Please design the iron core under one row of rotor magnets. A motor has two rows end to end on one shaft, and both must use the same part: 100,000 a year. Datum: shaft axis and the face where the rows meet. The shaft is 14.97 mm across. Its 3 x 3 x 16 mm key has its middle at that face and sinks 1.8 mm into the shaft. Each row has eight magnets, 27 mm long, with an inner radius of 11 mm and an arc of 39°. They are glued on and need to be located at even pitch. To cancel cogging, the rows must stand 7.5° apart round the shaft. The core carries the magnets' flux and half of the peak torque, 1.91 N m, at 3000 rpm and about 100 °C. It slides onto the shaft and is bonded there.

One part can serve both rows if its magnets sit half of the 7.5° off the keyway: turned end for end, the second core leans the other way. So the magnet places are set 3.75° from the keyway's centre line.

The section is constant along the length, which suits pressed and sintered steel. Ribs and keyway come from the die, and only the 15 mm bore is ground, for 0.03 mm of play on the shaft.

The outside is 22 mm, to match the magnets. Between them 6° is free, or 1.15 mm, and a rib 1 mm wide and 0.6 mm high locates them there. The keyway is 3.1 mm wide and leaves 2.1 mm of iron above it. About 6.5 mm of straight key bears in each core: 255 N on 6.5 x 1.15 mm is 34 MPa. Both mouths of the bore have a 0.3 mm chamfer, as either end may go on first.

CAD program (CadQuery, mm):

```python
"""Rotor core."""

import cadquery as cq

LAMINATION_T, LAYERS = 0.5, 108
STACK = LAMINATION_T * LAYERS
PUNCH_R = 0.25
POLES, ROW_SKEW = 8, 7.5
CORE_OD, CORE_SEAT, CORE_L = 22, 15, STACK / 2
KEYWAY_PLAY = 0.1
CORE_LEAD_IN = 0.3
CORE_RIB_W, CORE_RIB_H = 1, 0.6
CORE_KEY = (3, 16, 1.8, 1.4)  # DIN 6885: width, length, depth in shaft and hub


def core_ribs():
    """The rotor core's outside: a rib between each two magnets, half the skew off the keyway."""
    return (
        cq.Workplane("XY")
        .polarArray(CORE_OD / 2, 180 / POLES + ROW_SKEW / 2, 360, POLES)
        .rect(2 * CORE_RIB_H, CORE_RIB_W)
        .extrude(CORE_L)
    )


def core_keyway():
    return (
        cq.Workplane("XY")
        .box(
            CORE_KEY[0] + KEYWAY_PLAY,
            CORE_SEAT / 2 + CORE_KEY[3],
            CORE_L,
            centered=(True, False, False),
        )
        .edges("|Z")
        .fillet(PUNCH_R)
    )


core = (
    cq.Workplane("XY")
    .circle(CORE_OD / 2)
    .circle(CORE_SEAT / 2)
    .extrude(CORE_L)
    # The chamfer at each mouth of the bore
    .edges("%CIRCLE")
    .edges(cq.selectors.RadiusNthSelector(0))
    .chamfer(CORE_LEAD_IN)
    .union(core_ribs())
    .cut(core_keyway())
)

result = core
```
